At the rear of a robot's base this part carries the two sockets for the supply cables and guards them from knocks. It closes a cast opening 114 mm wide, 35 to 106 mm above the floor, in a flat seat 165 mm behind the waist axis; the foot below ends at 193 mm, and the part should not reach past it.

The power socket has a 47 mm body, a 57.2 mm square flange with holes 44.5 mm apart, and stands 23.8 mm out from its mounting face; the signal socket has 28, 40, 32 and 17.2 mm. Gloved fingers must get round both mating nuts, and an earth bar with two M4 screws 56 mm apart needs bare metal on the inner side. We build 200 robots a year.

The sockets need a stiff floor and walls round it, which one bent sheet gives. I use 3 mm DC01, laser cut as a cross and folded into an open tray 134 mm wide, 118 high and 27 deep.

Depth comes from the power socket: 3 mm of floor and 23.8 mm of socket make 26.8 mm, so the walls just cover it. The tray ends 192 mm from the waist axis, inside the foot.

Height comes from the fingers. Between the walls are 112 mm, which leaves 27 mm above and below the larger flange.

Three millimetres also give an M4 thread about four turns, so sockets and earth bar screw straight into the floor without nuts. Four 4.5 mm holes near the corners fix the tray outside the cast opening. Their edges lie only 2.75 mm from the bends, less than the sheet's thickness, and folding would pull them oval. So I have these four drilled after folding, from the back, where no wall is in the chuck's way; the laser cuts the rest. The bends have a 2 mm inner radius; beyond them the walls widen until they almost meet at the corners, with a 0.5 mm seam.

CAD program (CadQuery, mm):

```python
"""Connector box. An open tray: its floor carries the plugs, and its four walls guard them. Beyond their bends the walls widen until only a narrow seam parts them."""

import cadquery as cq


class Plug:
    """A round panel connector with a square flange, and its place on the connector box."""

    def __init__(self, spot, pitch, body, screw):
        self.spot = spot
        self.pitch = pitch
        self.body = body
        self.screw = screw


def grid(us, vs, centre=(0, 0)):
    return [(centre[0] + u, centre[1] + v) for u in us for v in vs]


CLEAR = {3: 3.4, 4: 4.5, 5: 5.5, 6: 6.6, 8: 9, 10: 11, 12: 13.5}
BOX_HALF, BOX_LOW, BOX_TOP, BOX_SEAT, BOX_END = 67, 18, 136, 165, 192  # a bent tray on a cast seat
BOX_T, BOX_BEND_R, BOX_SEAM = 3, 2, 0.5
BOX_MID, BOX_FACE = (BOX_LOW + BOX_TOP) / 2, BOX_SEAT + BOX_T
BOX_THREADS = grid((-45, 45), (BOX_MID - 49, BOX_MID + 49))
POWER_PLUG = Plug((-29, BOX_MID), 44.5, 47, 4)  # MIL-DTL-5015, shell 32
SIGNAL_PLUG = Plug((38, BOX_MID), 32, 28, 3)  # fingers find 27 or more above and below each mating nut
PLUGS = (POWER_PLUG, SIGNAL_PLUG)
BAR_AT = (-18, 45)
BAR_THREADS = grid((-28, 28), (0,), BAR_AT)

outer = BOX_BEND_R + BOX_T
depth = BOX_END - BOX_SEAT
width, height = 2 * BOX_HALF, BOX_TOP - BOX_LOW


def channel(plane, axis, span, length, short):
    """A floor with two opposite walls, bent about the axis; beyond the bends the walls widen."""
    seat = cq.Workplane(plane, origin=(BOX_SEAT, 0, BOX_MID))
    centred = (False, True, True)
    outside = (
        seat.box(depth, span, length - 2 * outer, centered=centred)
        .faces("<X").edges(f"|{axis}").fillet(outer)
    )
    inside = (
        seat.center(BOX_T, 0)
        .box(depth - BOX_T, span - 2 * BOX_T, length - 2 * outer, centered=centred)
        .faces("<X").edges(f"|{axis}").fillet(BOX_BEND_R)
    )
    wall = (span - BOX_T) / 2
    walls = (
        seat.center(outer + BOX_SEAM, 0)
        .pushPoints([(0, -wall), (0, wall)])
        .box(depth - outer - BOX_SEAM, BOX_T, length - 2 * short, centered=centred)
    )
    return outside.cut(inside).union(walls)


box = channel("XY", "Z", width, height, BOX_T + BOX_SEAM).union(channel("XZ", "Y", height, width, 0))

floor = cq.Workplane("YZ", origin=(BOX_FACE, 0, 0))
for plug in PLUGS:
    half = plug.pitch / 2
    box = box.copyWorkplane(floor).pushPoints([plug.spot]).hole(plug.body + 0.6)
    box = box.copyWorkplane(floor).pushPoints(grid((-half, half), (-half, half), plug.spot)).hole(plug.screw)
box = box.copyWorkplane(floor).pushPoints(BOX_THREADS).hole(CLEAR[4])  # these four lie close to the bends, and are drilled after folding
box = box.copyWorkplane(floor).pushPoints(BAR_THREADS).hole(4)

result = box
```
